- Ring that holds a clear camera dome on the nose of an underwater vehicle; one per vehicle, 40 a year.
- Datum: the nose ring's front face, with the dome's flange flush in it. The flange is 156 across.
- The dome is 146 across where it passes through. Its hemisphere starts 9 mm ahead of the datum, and nothing may stand in view ahead of that.
- The nose ring has eight M3 threads, 7.4 deep, on a 166 circle, evenly spaced.
- The hull behind is 184 across and the outside should run on smoothly.
- Load: squeezes a 2.65 mm O-ring behind the flange into a 2 mm groove. At depth the sea presses the dome onto its seat.
- Sea water, and knocks from quays.

The view settles the thickness. The ring must end within 9 mm, and I use 8.5: 5.5 under the screw heads and a 3 mm counterbore that hides an M3 cap head. An M3 x 12 screw then reaches 6.5 into the nose ring, inside its 7.4 of thread.

The outside is 184, flush with the hull, with a 5 mm round on the front corner against knocks. That round ends at radius 87, just outside the counterbores, which reach 86.2. The bore clears the dome by 0.4 all round, and a 1 mm bevel at the back keeps metal off the corner where dome meets flange. That leaves a bearing band 3.6 wide on the flange.

It is turned from 6061-T6, with the screw seats milled, then anodised and painted.

CAD program (CadQuery, mm):

```python
"""Dome clamp."""

import cadquery as cq

HULL_R = 92
EDGE = 0.4
DOME_R = 73
CLAMP_T, CLAMP_ROUND, CLAMP_SCREW_R, CLAMP_SEAT = 8.5, 5, 83, 5.5
CLAMP_BEARINGS = [22.5 + 45 * k for k in range(8)]

CLAMP_BORE_R = DOME_R + 0.4
CLAMP_HOLE_D, CLAMP_HEAD_D = 3.4, 6.35

ring = (
    cq.Workplane("XY")
    .moveTo(0, CLAMP_BORE_R + 1)
    .lineTo(0, HULL_R - EDGE)
    .lineTo(EDGE, HULL_R)
    .lineTo(CLAMP_T - CLAMP_ROUND, HULL_R)
    .tangentArcPoint((CLAMP_T, HULL_R - CLAMP_ROUND), relative=False)
    .lineTo(CLAMP_T, CLAMP_BORE_R + EDGE)
    .lineTo(CLAMP_T - EDGE, CLAMP_BORE_R)
    .lineTo(1, CLAMP_BORE_R)
    .close()
    .revolve(360, (0, 0, 0), (1, 0, 0))
)

ring = (
    ring.copyWorkplane(cq.Workplane("YZ", origin=(CLAMP_T, 0, 0)))
    .polarArray(CLAMP_SCREW_R, CLAMP_BEARINGS[0], 360, len(CLAMP_BEARINGS))
    .cboreHole(CLAMP_HOLE_D, CLAMP_HEAD_D, CLAMP_T - CLAMP_SEAT)
)

result = ring
```
